- The removable far side of a robot shoulder's fork. It holds the arm's second bearing and houses the wires that cross the joint.
- Datum: x from the fork's middle, y back, z over the mounting face, in mm. The shoulder axis lies along x at y 0, z 345.
- Bearing: 114.3 mm outside, 6.35 wide, at x −55 to −61.4.
- The arm turns inside x = −53, within 64 mm of the axis. Farther out it widens, to x = −63 at 110 mm.
- Shoulder casting: flat seam at x −44, above z 212. M5 threads at (y, z) −56, 224; −38, 249; 26, 221. A 5 mm dowel at −15, 243. A wire window, 38 × 18, centred on −9, 226.
- Moulded cover outside, seated at x −75, with six M3 screws.
- Bearing load: 0.6 kN fore and aft, half the couple from the base's 137 N m swing. The reducer on the fork's other side has its own bearing, which takes the rest.
- Wires and an earth lead are fixed inside.
- Overall x limit −95. 1,500 yearly.

This is a hollow, curved wall with a precise bore, made 1,500 times a year. Gravity die casting in A356 round sand cores gives the hollow with 5 mm walls. Milling and a lathe bore give the fits.

**Centring.** The reducer on the fork's other side already fixes the axis, so the cheek must not fight it. The bearing seat, 114.32 mm, centres the cheek and lets the ring float endways. The dowel enters a slot that points at the axis and only stops rotation. The cast lower end stands 1 mm clear of its ledge.

**Seam.** 0.6 kN acting 114 mm above the screws makes 68 N m. Three M5 at about 7 kN hold 0.12 × 7 × (34 + 23 + 50) = 90 N m by friction. The 0.6 kN itself uses up the rest of that grip, so the joint is at its limit and must be tested. The screws' heads lie in deep 10 mm bores.

**Wires.** The window lets the harness in. A tapped boss takes its tie and another the earth screw. The outside is open under the cover, so hands reach both. The tie's tap drill stops at 5.5 mm, with 4 mm of thread, and leaves 0.6 mm of metal to the corner of the bearing seat. At 6.5 mm, for 5 mm of thread, it would break into that corner over the last 0.3 mm.

The model, in build123d:

```python
"""Shoulder cheek."""

import math
from collections import namedtuple
from functools import cache
from build123d import *

J2_HEIGHT = 345
X = Vector(1, 0, 0)
Y = Vector(0, 1, 0)
STOCK = 1.5  # on machined faces of castings
DRAFT = math.tan(math.radians(0.8))
CHEEK_GAP = 1  # under a bolted cheek's cast end, so that only its bearing centres it
LEAD_IN = 0.5
RING_SLIDE = 0.02
PITCH = {2.5: 0.45, 3: 0.5, 4: 0.7, 5: 0.8, 6: 1, 8: 1.25}  # ISO 261, coarse
TAP_DRILL = {2.5: 2.05, 3: 2.5, 4: 3.3, 5: 4.2, 6: 5, 8: 6.8}
CLEAR = {2.5: 2.9, 3: 3.4, 4: 4.5, 5: 5.5, 6: 6.6, 8: 9}  # ISO 273, medium
SUNK_HEAD = 2.24  # ISO 10642, in diameters
DRILL_POINT = math.tan(math.radians(20))
FLANK_MILL = 16
TENSION = 1.5  # the dowel's slot runs so far each way from its middle


def on(point, way, across=None):
    """A place at point whose z runs along way."""
    return Location(Plane(point, x_dir=across or (Y if abs(way.X) > 0.9 else X), z_dir=way))


def axis_of(place):
    return Plane(place).z_dir


def pattern(place, spots):
    return [place * Pos(u, v) for u, v in spots]


def polar(radius, angle):
    return radius * math.cos(math.radians(angle)), radius * math.sin(math.radians(angle))


def on_side(x, spots, way):
    """Places at (y, z) on a face square to x."""
    return [on((x, y, z), way) for y, z in spots]


def oblong(u0, v0, u1, v1, r):
    return [(u1 - r, v0 + r, r), (u1 - r, v1 - r, r), (u0 + r, v1 - r, r), (u0 + r, v0 + r, r)]


def tangents(rounds, grow=0):
    """The straights (from, to) that join circles (u, v, r) anticlockwise; a negative r is a hollow corner."""
    straights = []
    for (u, v, r), (p, q, s) in zip(rounds, rounds[1:] + rounds[:1]):
        step = Vector(p - u, q - v)
        lean, along = (r - s) / step.length, step.normalized()
        out = along * lean + Vector(along.Y, -along.X) * math.sqrt(1 - lean * lean)
        straights.append((Vector(u, v) + out * (r + grow), Vector(p, q) + out * (s + grow)))
    return straights


def outline(rounds, grow=0):
    straights, edges = tangents(rounds, grow), []
    for (a, b), (c, _) in zip(straights, straights[1:] + straights[:1]):
        edges += [Edge.make_line(a, b), Edge.make_tangent_arc(b, b - a, c)]
    return Face(Wire(edges))


def slab(plane, rounds, start, end, grow=0):
    with BuildPart() as body:
        extrude(plane.offset(start) * outline(rounds, grow), end - start, dir=plane.z_dir)
    return body.part


def drafted(rounds, half, grow=0, edge=0):
    """A side outline drawn out to x = +-half, with draft from the parting at x = 0 and rounded edges."""
    with BuildPart() as body:
        loft([Plane.YZ.offset(x) * outline(rounds, grow - DRAFT * abs(x)) for x in (-half, 0, half)], ruled=True)
        if edge:
            sides = body.faces().sort_by(Axis.X)
            fillet(sides[0].edges() + sides[-1].edges(), edge)
    return body.part


def block(x0, x1, y0, y1, z0, z1):
    return Solid.make_box(x1 - x0, y1 - y0, z1 - z0, Plane((x0, y0, z0)))


def rod(place, d, start, end):
    return Solid.make_cylinder(d / 2, abs(end - start), Plane(place * Pos(0, 0, min(start, end))))


def turned(place, profile):
    """A half section (r, z) revolved about the z of place; a third figure rounds that corner."""
    plane = Plane(place)
    points = [plane.from_local_coords((r, 0, z)) for r, z, *_ in profile]
    half = Face(Wire.make_polygon(points))
    for point, corner in zip(points, profile):
        if len(corner) > 2:
            half = half.fillet_2d(corner[2], half.vertices().sort_by_distance(point)[:1])
    return Solid.revolve(half, 360, Axis(plane.origin, plane.z_dir))


Cut = namedtuple("Cut", "kind at size depth cored", defaults=[0])


def holes(kind, places, size, depth):
    return [Cut(kind, at, size, depth) for at in places]


def boss(seat, deep, d=10):
    """A tapered boss that carries a screw at seat and grows out of the wall behind it."""
    return turned(seat, [(0, 0), (d / 2, 0), (d / 2 + deep / 20, -deep), (0, -deep)])


def earth_boss(seat, deep):
    return boss(seat * Pos(0, 0, STOCK), deep + STOCK, 11)


def spot_face(seat, d=13):
    return Cut("bore", seat * Pos(0, 0, 2), d, 2)


def tie_taps(*seats, depth=5):
    return holes("tap", seats, 3, depth)


def earth_taps(*seats):
    return holes("tap", seats, 4, 6)


def dowel_slot(x, spot, axis, d, depth):
    """A cheek is centred by its bearing. Its one dowel only clocks it, in a slot that points at the axis."""
    return Cut("slot", on((x, *spot), X, Vector(0, *axis) - Vector(0, *spot)), d + RING_SLIDE, depth)


def pilot_hole(cut):
    """Diameter and depth of the drill that goes first."""
    if cut.kind == "tap":
        return TAP_DRILL[cut.size], cut.depth + 3 * PITCH[cut.size]
    if cut.kind == "ream":
        return cut.size - (0.2 if cut.size <= 13 else 0.5), cut.depth + 1
    return (CLEAR[cut.size] if cut.kind == "sink" else cut.size), cut.depth


def cutter(cut):
    """What a machined feature takes away."""
    if cut.kind == "face":
        return slab(Plane(cut.at), cut.size, 0, cut.depth)
    if cut.kind == "flank":  # a wall so long in x and so high in z, cut from +y with the side of an end mill
        return slab(Plane(cut.at), [(side * cut.size / 2, FLANK_MILL / 2, FLANK_MILL / 2) for side in (-1, 1)], 0, cut.depth)
    if cut.kind == "track":  # a round-ended groove that runs so many degrees each way from x
        radius, width, sweep = cut.size
        with BuildPart() as track:
            with BuildSketch(Plane(cut.at)):
                SlotArc(Edge.make_circle(radius, start_angle=-sweep, end_angle=sweep), width)
            extrude(amount=cut.depth, dir=-axis_of(cut.at))
        return track.part
    r, floor = cut.size / 2, -cut.depth
    if cut.kind == "bore":
        return rod(cut.at, cut.size, floor, 0)
    if cut.kind == "slot":
        return slab(Plane(cut.at), [(-TENSION, 0, r), (TENSION, 0, r)], floor, 0)
    if cut.kind == "seat":
        return turned(cut.at, [(0, 0), (r + LEAD_IN, 0), (r, -LEAD_IN), (r, floor), (0, floor)])
    d, deep = pilot_hole(cut)
    mouth = {"drill": [(r, 0)],
             "tap": [(r, 0), (r, floor), (d / 2, floor)],
             "ream": [(r + 0.3, 0), (r, -0.3), (r, floor), (d / 2, floor)],
             "sink": [(SUNK_HEAD * r, 0), (d / 2, d / 2 - SUNK_HEAD * r)]}[cut.kind]
    return turned(cut.at, [(0, 0), *mouth, (d / 2, -deep), (0, -deep - DRILL_POINT * d / 2)])


def take(*solids):
    """Subtracts from the piece that is being built."""
    for solid in solids:
        add(solid, mode=Mode.SUBTRACT)


def machine(cuts):
    """Faces and bores one by one, then each kind of hole as a pattern."""
    small = ("drill", "sink", "tap", "ream")
    take(*[cutter(cut) for cut in cuts if cut.kind not in small])
    take(*filter(None, [[cutter(cut) for cut in cuts if cut.kind == kind] for kind in small]))


SEAM_R = 86
SKIRT_Z, SHOULDER_WALL = 182, 5
DRUM_R, FORK_HALF, FORK_FLARE = 64, 54, 0.25
SHOULDER_ROWS = [(SKIRT_Z - STOCK, SEAM_R, SEAM_R, SEAM_R, 2), (208, 86.2, 86.5, 85, 2.05), (235, 86.4, 87, 82, 2.3), (262, 86.7, 83, 77, 3),
                 (290, 87, 75, 71, 4.4), (318, 87.5, 67, 66, 7), (J2_HEIGHT, 88, DRUM_R, DRUM_R, 10)]
SADDLE = [(-130, 190, 8), (-46, 212, -52), (115, 352, 150), (260, 520, 8), (-130, 520, 8)]  # the room over the fork's floor
SADDLE_LOW, SADDLE_BLEND = -43.3, [(47, 0), (56, 3), (64, 11), (72, 28), (80, 60)]  # the floor rises into the cheeks: x, rise
CHEEK_SEAM, CHEEK_LOW = -44, 212
CHEEK_TAIL = oblong(54, 200, 90, 232, 2)  # cut off, so that the cheek ends in no feather edge
SKIRT_RELIEF = [(66, 216, 2), (92, 191.5, 2), (92, 216, 2)]  # room for the arm's back to pass the skirt
LUG_Z, LUG_TIP, LUG_HALF, LUG_R = 198, 100, 7, 14.5
J2 = on((0, 0, J2_HEIGHT), X)
J2_BEARING = (101.6, 114.3, 6.35)  # thin section, 4 x 4.5 x 0.25 inch
NEAR_SEAT = Pos(83.2, 0, J2_HEIGHT) * Rot(0, -4, 0) * on((0, 0, 0), X)  # seat of the cover on the fork's other side; it leans in toward the top
FAR_SEAT = on((-75, 0, J2_HEIGHT), -X, -Y)
WIRE_COVER, COVER_PLAY = oblong(-68, -117, 68, 120, 50), 0.4  # the far cover is the shoulder's whole side down to this outline
WIRE_POCKET, WIRE_OPENING = [(0, 1, 54), (0, -36, 41)], [(0, 0, 55.5), (0, -77, 35)]
WIRE_COVER_SCREWS = [(u * side, v) for u, v in [(22, 53), (57, -8), (46, -75)] for side in (1, -1)]
SHOULDER_CHEEK_SCREWS = [(-56, 224), (-38, 249), (26, 221)]
SHOULDER_DOWEL = (-15, 243)
SHOULDER_WINDOW = oblong(-28, 217, 10, 235, 7)
CHEEK_TIE = on((-68, 16, 289), -X, Vector(0, *polar(1, 150)))  # seat of a tie mount, x along the bundle
CHEEK_EARTH = on((-65, -14, 283), -X)
J2_BEARING_SEAT = Cut("seat", J2 * Pos(0, 0, -FORK_HALF), J2_BEARING[1] + RING_SLIDE, 7.8, 106)
SHOULDER_CHEEK_CUTS = [
    Cut("face", on((CHEEK_SEAM, 0, 0), X), oblong(-95, 200, 95, 275, 10), STOCK + 0.5),
    dowel_slot(CHEEK_SEAM, SHOULDER_DOWEL, (0, J2_HEIGHT), 5, 6.5),
    *holes("drill", on_side(CHEEK_SEAM, SHOULDER_CHEEK_SCREWS, X), CLEAR[5], 11),
    *holes("bore", on_side(CHEEK_SEAM - 42, SHOULDER_CHEEK_SCREWS, -X), 10, 32),
    spot_face(CHEEK_EARTH),
]
SHOULDER_CHEEK_JIG_CUTS = [*holes("tap", pattern(FAR_SEAT, WIRE_COVER_SCREWS), 3, 6), *earth_taps(CHEEK_EARTH), *tie_taps(CHEEK_TIE, depth=4)]  # a deeper tie tap's drill would nick the bearing seat


def half_oval(z, half, reach, fullness):
    """From +x round to -x, bulging to y = reach."""
    points = []
    for k in range(25):
        c, s = polar(1, 7.5 * k)
        out = (abs(c) ** fullness + abs(s) ** fullness) ** (-1 / fullness)
        points.append(Vector(half * c * out, reach * s * out, z))
    pace = reach * math.radians(7.5)
    return Edge.make_spline(points, [Y * pace, Y * -pace], parameters=list(range(25)), scale=False)


@cache
def shoulder_body(wall=0):
    """Round at the skirt, square at the fork, and round about J2 above it."""
    halves = [[half_oval(z, half - wall, reach, n) for reach in (wall - front, back - wall)] for z, half, front, back, n in SHOULDER_ROWS]
    crown = halves[-1][1]
    with BuildPart() as body:
        loft([Face(Wire(pair)) for pair in halves])
        revolve(Face(Wire([crown, Edge.make_line(crown @ 1, crown @ 0)])), Axis(J2.position, X), 180)
    return body.part


def fork_gap(axis, half, radius, flare, wall=0):
    """The room between two cheeks: flat out to radius, then opening like a cone."""
    far, wide = 290, half + wall + flare * (290 - radius)
    return turned(axis * Rot(0, 0, 90), [(0, -half - wall), (radius, -half - wall), (far, -wide), (far, wide), (radius, half + wall), (0, half + wall)])


@cache
def shoulder_gap(wall=0):
    def section(x, rise=0):  # the floor has draft toward the seam from both sides
        return Pos(0, 0, rise) * (Plane.YZ.offset(x) * outline(SADDLE, wall + 0.5 - DRAFT * abs(x - SADDLE_LOW)))

    with BuildPart() as gap:
        loft([section(x) for x in (-SADDLE_BLEND[0][0], SADDLE_LOW, SADDLE_BLEND[0][0])], ruled=True)
        for side in (1, -1):
            loft([section(side * (x + wall * rise / SADDLE_BLEND[-1][1]), rise) for x, rise in SADDLE_BLEND])
        add(fork_gap(J2, FORK_HALF, DRUM_R + 2, FORK_FLARE, wall), mode=Mode.INTERSECT)
    return gap.part


def beyond_seam(x, low, lean):
    """All that lies on the cheek's side of a seam at x and above low; lean is the sign of its floor's draft."""
    with BuildPart() as side:
        with BuildSketch(Plane.XZ):
            Polygon((x, low), (x, 520), (x - 150, 520), (x - 150, low + lean * DRAFT * 150), align=None)
        extrude(amount=200, both=True)
    return side.part


def lug(angle, leans=(3, 3)):
    """A rounded lug on the skirt; its flanks lean by so many degrees."""
    with BuildPart() as body:
        for side, lean in zip((-1, 1), leans):
            reach = (LUG_R + 2) / math.cos(math.radians(lean)) ** 2
            with BuildSketch(Plane(Rot(0, 0, angle) * Pos(LUG_TIP, side * LUG_HALF, LUG_Z) * Rot(0, 0, -side * lean) * Pos(-reach, 0) * Rot(90, 0, 0))):
                Ellipse(reach, LUG_R, rotation=180)
        loft(ruled=True)
        fillet([edge for flank in body.faces().filter_by(GeomType.PLANE) for edge in flank.edges()], 2.5)
    return body.part


@cache
def shoulder_skin():
    with BuildPart() as skin:
        add(shoulder_body())
        take(slab(Plane(NEAR_SEAT), oblong(-90, -110, 90, 90, 5), 0, 20))
        take(Solid.make_loft([(Plane.YZ.offset(x) * outline(SKIRT_RELIEF, DRAFT * abs(x))).outer_wire() for x in (-70, 0, 70)], True))
        add([lug(270), lug(30, (3, 32)), lug(150, (32, 3))])  # the rear flanks lean out of the die
    return skin.part


@cache
def shoulder_room():
    with BuildPart() as room:
        add(shoulder_body(SHOULDER_WALL))
        take(shoulder_gap(SHOULDER_WALL))
    return room.part


@cache
def shoulder_cheek_core():
    with BuildPart() as core:
        add(shoulder_room())
        add(block(-100, CHEEK_SEAM - 9, -100, 42, CHEEK_LOW + 6, 300), mode=Mode.INTERSECT)
        take(slab(Plane(FAR_SEAT), WIRE_COVER, -4, 20, 4.5))
        add([slab(Plane(FAR_SEAT), WIRE_POCKET, -10, 0), slab(Plane(FAR_SEAT), WIRE_OPENING, -5, 32)])
        take(rod(J2, 2 * DRUM_R - 2, -64.5, 0))  # bearing boss
        take([rod(at, 8, -14, 0) for at in pattern(FAR_SEAT, WIRE_COVER_SCREWS)])
        take([rod(at, 17, 0, 50) for at in on_side(CHEEK_SEAM, SHOULDER_CHEEK_SCREWS, -X)])
        take(boss(CHEEK_TIE, 14), earth_boss(CHEEK_EARTH, 14))
        add(rod(J2, 108, -70, -25))
        add(slab(Plane.YZ, SHOULDER_WINDOW, CHEEK_SEAM - 28, CHEEK_SEAM + 25))
    return core.part


def wire_cover_bound(grow, lean):
    """What lies over the far cover's seat; lean is the sign of its draft."""
    return Solid.make_loft([(FAR_SEAT * Pos(0, 0, z) * outline(WIRE_COVER, grow + lean * DRAFT * z)).outer_wire() for z in (0, 20)], True)


@cache
def shoulder_cheek_skin():
    with BuildPart() as skin:
        add(shoulder_skin())
        add(beyond_seam(CHEEK_SEAM + STOCK, CHEEK_LOW + CHEEK_GAP, 1), mode=Mode.INTERSECT)
        take(Pos(CHEEK_SEAM - 20, 0) * drafted(CHEEK_TAIL, 24), wire_cover_bound(COVER_PLAY, 1))
    return skin.part


with BuildPart() as cheek:
    add(shoulder_cheek_skin())
    take(shoulder_gap(), shoulder_cheek_core())
    machine([J2_BEARING_SEAT, *SHOULDER_CHEEK_CUTS, *SHOULDER_CHEEK_JIG_CUTS])

result = cheek.part
```
